In a servo, the middle housing meets covers at z 5.8 and z 25.8 mm, is 40.4×19.9 mm at the lower one, and carries the drive on its centre line (x from the middle). From below it takes a 15×16 mm motor (face z 18.5, x −10.1; 4.5 mm pilot; M1.6 holes at y ±5, clocking hole at x −15.1), a 13×5 mm sensor (face z 18.5, x 10; 4.6 mm pilot, 3 mm shaft, 1×2 mm lug at x 15, 0.7 mm high; clamped by a 2×5 mm screw), a board with its top at z 9 and the upper half of the lead's grommet (at the sensor's end, centred on the lower seam; neck 6.6×3.4 mm when squeezed); from above, gear pins of 1.2 mm at x −10.1 and 1.5 mm at x −1.1, and an output gear of 5.28 mm bore at x 10, z 24.65. The 4.1 mm motor pinion must reach a 15 mm wheel on the thicker pin, beneath a hollow gear 7.2 mm inside; teeth push with 59 N, 2 mm screws pass at (±17.8, ±7.6); 200,000 yearly, straight-opening moulds.

Everything hangs on one deck, 1.5 mm thick with its underside at z 18.5, so both pilots and both pin seats come from one moulding. Glass-filled nylon keeps the gear centres stiff under 59 N.

The thin pin shares the motor's axis, so it stands on a hollow tower 6.4 mm across, which clears the 7.2 mm gear by 0.4 mm all round. The tower is cut flat about 1.4 mm from its axis; the pinion, 2.06 mm in radius, reaches through to its wheel. The cut runs down to the deck, so the mould needs no side core.

The pins are pressed 3 and 4 mm deep with 0.012 mm interference. A 5.2 mm journal gives the output gear 0.08 mm of play.

Below, ribs guide the motor with 0.12 mm of room, beads crush on the sensor's cup, and rib ends at z 9 stop the board. The long screw ways are cored from both ends and are narrowest, 2.2 mm, halfway. Two 1.3 mm dowels guide the upper cover.

The part in CadQuery (millimetres):

```python
"""Middle case."""

import math
import cadquery as cq

CASE_L, CASE_W, CORNER_R = 40.4, 19.9, 1.0
LOW_SEAM = 5.8
TOP_SEAM = 25.8
DRAFT = 0.6
SEAM_BREAK = 0.15
WALL, TOP_WALL, BOTTOM_WALL = 1.2, 1.0, 1.7
LIP_T, TOP_LIP_T, LIP_H, LIP_PLAY = 0.8, 0.8, 0.9, 0.12  # dust lips at both seams
RIB_T, RIB_ROOT, SMALL_BOSS_D = 1.0, 1.1, 3.6
SLIDE_FIT = 0.12  # a can or cup between its guide ribs
CRUSH_RIB_D, CRUSH = 0.5, 0.1  # crush ribs, and their interference on the sensor's cup
LEAD_IN = 0.3
INSIDE_R = 0.3
SHAFT_CLEARANCE = 0.45
SEAM_SLIT = (8.0, 0.3)
PIN_PRESS = 0.012
PILOT_FIT = 0.03  # the pilots of motor and sensor
SCREW_X, SCREW_Y = 17.8, 7.6
SCREW_PITCH = 0.6
POST_D = 4.2
SCREW_HOLE = 2.2
PILOT_D = 1.6
WAIST_Z, LIP_GAP_D = (LOW_SEAM + TOP_SEAM) / 2, POST_D + 0.4
CORNERS = [(i * SCREW_X, j * SCREW_Y) for i in (-1, 1) for j in (-1, 1)]
STAGE_1 = (0.3, 11, 49, 0.45, 20, 0.025)
STAGE_4 = (0.6, 10, 27, 0.3, 25, 0.03)
WHEEL_ADDENDUM = 1.0


def centres(stage):
    return stage[0] * (stage[1] + stage[2]) / 2


def wheel_tip_d(stage):
    return stage[0] * (stage[2] + 2 * (WHEEL_ADDENDUM - stage[3]))


X_OUT = CASE_L / 2 - 10.2
X_MID = X_OUT - centres(STAGE_4)
X_MOTOR = X_MID - centres(STAGE_1)
DECK, DECK_T = 20.0, 1.5
UNDER_DECK = DECK - DECK_T
END_PLAY, WHEEL_GAP = 0.15, 0.7  # with all end play taken up, two wheels stay 0.25 apart
GEAR_1_FACE = 1.2
GEAR_2_FACE = 1.7
GEAR_1_Z = DECK + 0.35
GEAR_2_Z = GEAR_1_Z + GEAR_1_FACE + WHEEL_GAP
OUT_Z = GEAR_2_Z + GEAR_2_FACE + WHEEL_GAP
HAT_HUB_Z = 4.6
CENTRE_PIN_D = 1.5
CENTRE_PIN_Z = 16.2
TOWER_PIN_D = 1.2
TOWER_PIN_Z = 23.7
PIN_BOSS_D = 3.2
PIN_FLOOR_T = 1.1
TIP_CLEARANCE = 0.15
TOWER_D, TOWER_NECK_D = 6.4, 3.4
TOWER_ROOM_Z, TOWER_TOP = TOWER_PIN_Z - PIN_FLOOR_T, GEAR_2_Z + HAT_HUB_Z - END_PLAY
JOURNAL_D, JOURNAL_FOOT_D, JOURNAL_H = 5.2, 6.4, 3.8
DECK_RIB_H = 1.2
OUT_RELIEF_D, OUT_LIP_GAP = wheel_tip_d(STAGE_4) + 0.6, 8.8
DOWEL_D, DOWEL_H, DOWEL_Y, DOWEL_FOOT_D, DOWEL_BOSS_D = 1.3, 3.4, 8.0, 2.2, 3.0
DOWELS = [((X_MID + X_MOTOR) / 2, side * DOWEL_Y) for side in (-1, 1)]
MOTOR_Z, MOTOR_D, MOTOR_L = UNDER_DECK, 15.0, 16.0
MOTOR_PILOT_D = 4.5
MOTOR_SCREW_Y = 5.0
MOTOR_SCREW_HOLE = 1.85
MOTOR_PEG_D, MOTOR_PEG_H = 1.2, 1.0  # in a plain hole on the screws' circle, it clocks the motor
POT_D, POT_H, POT_PILOT_D, POT_PILOT_H = 13.0, 5.0, 4.6, 1.0
POT_SHAFT_D = 3.0
POT_LUG_X = 5.0
POT_LUG = (1.0, 2.0, 0.7)
POT_SCREW_R = 8.4
POT_SCREW_ANGLE = 215
POT_SCREW_L = 5.0
POT_SCREW_AT = (X_OUT + POT_SCREW_R * math.cos(math.radians(POT_SCREW_ANGLE)), POT_SCREW_R * math.sin(math.radians(POT_SCREW_ANGLE)))
POT_BOSS_D, POT_BOSS_END = 4.4, UNDER_DECK - POT_H  # level with the cup's back, so that the screw's head lies flat on both
POT_RIBS, POT_RIB_END = 4, POT_BOSS_END + 0.5
BOARD_Z, BOARD_T = 8.2, 0.8
BOARD_LEDGE = 7.2
NOTCH_W = 6.6
NOTCH_H = 3.4


def lean(height):
    """How far a drafted wall moves in over that height."""
    return abs(height) * math.tan(math.radians(DRAFT))


TOP_INSET = lean(TOP_SEAM - LOW_SEAM)


def outline(inset=0.0):
    """The plan of the case, set in from its size at the lower seam."""
    return cq.Sketch().rect(CASE_L - 2 * inset, CASE_W - 2 * inset).vertices().fillet(max(CORNER_R - inset, 0.6))


def rectangle(x0, x1, width, y=0.0):
    return cq.Sketch().push([((x0 + x1) / 2, y)]).rect(x1 - x0, width)


def drafted(plan, z0, z1, angle=DRAFT, end_r=0.0, lead_in=0.0):
    """A plan at z0, drawn up or down to z1 and narrowing on the way; end_r rounds its edges there, lead_in chamfers them."""
    prism = cq.Workplane("XY", origin=(0, 0, z0)).placeSketch(plan).extrude(z1 - z0, taper=angle)
    end = ">Z" if z1 > z0 else "<Z"
    if end_r:
        prism = prism.faces(end).edges().fillet(end_r)
    if lead_in:
        prism = prism.faces(end).edges().chamfer(lead_in)
    return prism


def turned(profile, places=((0, 0),)):
    """A round feature about an upright axis at each place; the profile is (diameter, z) from one end to the other."""
    points = [(0, profile[0][1]), *[(d / 2, z) for d, z in profile], (0, profile[-1][1])]
    body = cq.Workplane("XZ").polyline(points).close().revolve(360, (0, 0, 0), (0, 1, 0))
    return cq.Workplane("XY").newObject([body.val().moved(cq.Location((x, y, 0))) for x, y in places])


def peg(d, z0, z1, places=((0, 0),)):
    """A drafted boss or cored hole: d across at z0, narrowing toward z1."""
    return turned([(d, z0), (d - 2 * lean(z1 - z0), z1)], places)


def spigot(d, z0, z1, places):
    """A drafted peg with a lead-in at its tip."""
    tip_d = d - 2 * lean(z1 - z0)
    return turned([(d, z0), (tip_d, z1 - math.copysign(LEAD_IN, z1 - z0)), (tip_d - 2 * LEAD_IN, z1)], places)


def seat(d, mouth, floor, places=((0, 0),), tapered=False):
    """A bore with a lead-in at its mouth; one that fits has no draft."""
    step = math.copysign(LEAD_IN, floor - mouth)
    return turned([(d + 2 * LEAD_IN, mouth), (d, mouth + step), (d - 2 * tapered * lean(floor - mouth), floor)], places)


def ring_of(count, radius, x=0.0):
    """Places evenly spaced round an axis on the centre line."""
    return [(x + radius * math.cos(2 * math.pi * k / count), radius * math.sin(2 * math.pi * k / count)) for k in range(count)]


def grommet_notch():
    """Half of the notch lies on each side of the lower seam; its sides lean out toward the seam."""
    side = [(NOTCH_W / 2 - 0.15, -NOTCH_H / 2), (NOTCH_W / 2, 0), (NOTCH_W / 2 - 0.15, NOTCH_H / 2)]
    return (
        cq.Workplane("YZ", origin=(CASE_L / 2 - BOTTOM_WALL - LIP_PLAY, 0, LOW_SEAM))
        .polyline([*side, *[(-y, z) for y, z in reversed(side)]])
        .close()
        .extrude(2 * BOTTOM_WALL)
    )


def middle_room():
    """The motor and sensor bays under the deck, with all that stands in them."""
    room = drafted(outline(WALL), LOW_SEAM, UNDER_DECK, end_r=INSIDE_R)
    room = room.union(drafted(outline(BOTTOM_WALL - LIP_T - LIP_PLAY - 0.02), LOW_SEAM, LOW_SEAM + LIP_H + END_PLAY))
    room = room.cut(peg(POST_D + 2 * lean(UNDER_DECK - LOW_SEAM), UNDER_DECK, LOW_SEAM, CORNERS))
    # Bosses under the centre pin and for the potentiometer's screw, flattened where they pass the can and the cup
    guide_r, cup_r = MOTOR_D / 2 + SLIDE_FIT, POT_D / 2 + SLIDE_FIT
    room = room.cut(peg(SMALL_BOSS_D, UNDER_DECK, CENTRE_PIN_Z - PIN_FLOOR_T, [(X_MID, 0)]))
    room = room.cut(peg(POT_BOSS_D, UNDER_DECK, POT_BOSS_END, [POT_SCREW_AT]))
    for x, r in ((X_MOTOR, guide_r), (X_OUT, cup_r)):
        room = room.union(peg(2 * (r + lean(POT_H)), POT_BOSS_END, UNDER_DECK, [(x, 0)]))
    # Partition and three ribs; the board lies against their ends
    ledge, root = BOARD_Z + BOARD_T, RIB_ROOT / 2
    room = room.cut(drafted(rectangle(X_MID - root, X_MID + root, CASE_W), UNDER_DECK, ledge))
    for side in (-1, 1):
        rib = rectangle(X_OUT - root, X_OUT + root, CASE_W / 2 - BOARD_LEDGE, y=side * (CASE_W / 2 + BOARD_LEDGE) / 2)
        room = room.cut(drafted(rib, UNDER_DECK, ledge))
    room = room.cut(drafted(rectangle(X_OUT + BOARD_LEDGE, CASE_L / 2, 2 * root), UNDER_DECK, ledge))
    # Ribs that guide the motor's can
    guide_end = MOTOR_Z - MOTOR_L / 2
    for side in (-1, 1):
        room = room.cut(drafted(rectangle(X_MOTOR - root, X_MOTOR + root, 2, y=side * (guide_r + 1)), UNDER_DECK, guide_end))
    room = room.cut(drafted(rectangle(-CASE_L / 2, X_MOTOR - guide_r, 2 * root), UNDER_DECK, guide_end))
    room = room.cut(spigot(MOTOR_PEG_D, UNDER_DECK, UNDER_DECK - MOTOR_PEG_H, [(X_MOTOR - MOTOR_SCREW_Y, 0)]))
    # Ribs round the potentiometer, each with a bead that crushes on its cup; the screw's boss is tied to the partition
    pot_rib = drafted(rectangle(cup_r, X_OUT - X_MID, RIB_ROOT), UNDER_DECK, POT_RIB_END)
    for k in range(POT_RIBS):
        room = room.cut(pot_rib.rotate((0, 0, 0), (0, 0, 1), k * 360 / POT_RIBS).translate((X_OUT, 0, 0)))
    bead = [(CRUSH_RIB_D, UNDER_DECK), (CRUSH_RIB_D, POT_RIB_END + 2 * LEAD_IN), (CRUSH_RIB_D - LEAD_IN, POT_RIB_END)]
    room = room.cut(turned(bead, ring_of(POT_RIBS, (POT_D - CRUSH + CRUSH_RIB_D) / 2, X_OUT)))
    return room.cut(drafted(rectangle(X_MID, POT_SCREW_AT[0], RIB_T, y=POT_SCREW_AT[1]), UNDER_DECK, POT_BOSS_END + 1))


def gear_well():
    """The sunk deck inside the upper lip."""
    well = drafted(outline(TOP_INSET + TOP_WALL + LIP_PLAY + TOP_LIP_T), TOP_SEAM + LIP_H, DECK, end_r=INSIDE_R)
    well = well.cut(peg(POST_D + 0.1, DECK, TOP_SEAM + LIP_H, CORNERS))
    well = well.cut(peg(DOWEL_FOOT_D, DECK, TOP_SEAM, DOWELS))
    # The lip stops beside and behind the output wheel, and the rim is sunk under it
    well = well.union(drafted(rectangle(X_OUT - OUT_LIP_GAP / 2, X_OUT + OUT_LIP_GAP / 2, CASE_W), TOP_SEAM + LIP_H, TOP_SEAM))
    well = well.union(drafted(rectangle(X_OUT, CASE_L / 2, OUT_LIP_GAP), TOP_SEAM + LIP_H, TOP_SEAM))
    return well.union(peg(OUT_RELIEF_D, TOP_SEAM + LIP_H, OUT_Z - WHEEL_GAP, [(X_OUT, 0)]))


def first_gear_way():
    """The room in which the first gear comes down past the tower."""
    return drafted(rectangle(X_MID - wheel_tip_d(STAGE_1) / 2 - TIP_CLEARANCE, X_MID, 2 * TOWER_D), TOWER_TOP, DECK)


def deck_tower():
    """The hollow tower over the motor pinion, open toward the first gear."""
    return (
        peg(TOWER_D, DECK, TOWER_PIN_Z, [(X_MOTOR, 0)])
        .union(peg(TOWER_NECK_D, TOWER_PIN_Z, TOWER_TOP, [(X_MOTOR, 0)]))
        .cut(first_gear_way())
    )


edge_z = LOW_SEAM + SEAM_BREAK
case = drafted(outline(), edge_z, LOW_SEAM, angle=45)
case = case.union(drafted(outline(), edge_z, TOP_SEAM, lead_in=SEAM_BREAK))
# Dust lip between the corner posts and the dowels
case = case.union(drafted(outline(TOP_INSET + TOP_WALL + LIP_PLAY), TOP_SEAM, TOP_SEAM + LIP_H, lead_in=LEAD_IN))
case = case.cut(peg(LIP_GAP_D, TOP_SEAM + LIP_H, TOP_SEAM, CORNERS))
case = case.cut(peg(DOWEL_BOSS_D + 2 * LEAD_IN, TOP_SEAM + LIP_H, TOP_SEAM, DOWELS))
case = case.cut(gear_well())
case = case.union(spigot(DOWEL_D, TOP_SEAM, TOP_SEAM + DOWEL_H, DOWELS))
case = case.cut(middle_room())
# Screw ways, cored from both ends
mouth_d = SCREW_HOLE + 2 * lean(WAIST_Z - LOW_SEAM)
case = case.cut(turned([(mouth_d, LOW_SEAM), (SCREW_HOLE, WAIST_Z), (mouth_d, TOP_SEAM)], CORNERS))
# Tower, motor pilot and motor screws
case = case.union(deck_tower())
case = case.cut(seat(MOTOR_PILOT_D + PILOT_FIT, MOTOR_Z, DECK, [(X_MOTOR, 0)]))
case = case.cut(peg(MOTOR_PILOT_D + PILOT_FIT, DECK, TOWER_ROOM_Z, [(X_MOTOR, 0)]))
case = case.cut(seat(TOWER_PIN_D - PIN_PRESS, TOWER_TOP, TOWER_PIN_Z, [(X_MOTOR, 0)]))
case = case.cut(peg(MOTOR_SCREW_HOLE, MOTOR_Z, DECK, [(X_MOTOR, side * MOTOR_SCREW_Y) for side in (-1, 1)]))
# Centre pin's seat
case = case.union(peg(PIN_BOSS_D, DECK, GEAR_1_Z - END_PLAY, [(X_MID, 0)]))
case = case.cut(seat(CENTRE_PIN_D - PIN_PRESS, GEAR_1_Z - END_PLAY, CENTRE_PIN_Z, [(X_MID, 0)]))
# Lower journal of the output gear, ribbed to the walls
shoulder = OUT_Z - END_PLAY
top = shoulder + JOURNAL_H
journal = [(JOURNAL_FOOT_D, DECK), (JOURNAL_FOOT_D - 2 * lean(shoulder - DECK), shoulder), (JOURNAL_D, shoulder),
           (JOURNAL_D, top - LEAD_IN), (JOURNAL_D - 2 * LEAD_IN, top)]
case = case.union(turned(journal, [(X_OUT, 0)]))
case = case.union(drafted(rectangle(X_OUT - RIB_T / 2, X_OUT + RIB_T / 2, CASE_W - 2 * WALL), DECK, DECK + DECK_RIB_H))
case = case.union(drafted(rectangle(X_OUT, CASE_L / 2 - WALL, RIB_T), DECK, DECK + DECK_RIB_H))
# Potentiometer's shaft hole, pilot, lug pocket and screw hole
case = case.cut(peg(POT_SHAFT_D + SHAFT_CLEARANCE, UNDER_DECK, top, [(X_OUT, 0)]))
case = case.cut(seat(POT_PILOT_D + PILOT_FIT, UNDER_DECK, UNDER_DECK + POT_PILOT_H + END_PLAY, [(X_OUT, 0)]))
lug_x, lug_t = X_OUT + POT_LUG_X, POT_LUG[0] + 2 * SLIDE_FIT
lug_plan = rectangle(lug_x - lug_t / 2, lug_x + lug_t / 2, POT_LUG[1] + PILOT_FIT)
case = case.cut(drafted(lug_plan, UNDER_DECK, UNDER_DECK + POT_LUG[2] + END_PLAY))
case = case.cut(seat(PILOT_D + 0.1, POT_BOSS_END, UNDER_DECK - POT_H + POT_SCREW_L + SCREW_PITCH, [POT_SCREW_AT], tapered=True))
# Upper half of the grommet's notch
case = case.cut(grommet_notch())
# Slit in the seam at the motor end
case = case.cut(drafted(rectangle(-CASE_L / 2 - 1, -CASE_L / 2 + WALL, SEAM_SLIT[0]), LOW_SEAM, LOW_SEAM + SEAM_SLIT[1]))

result = case
```
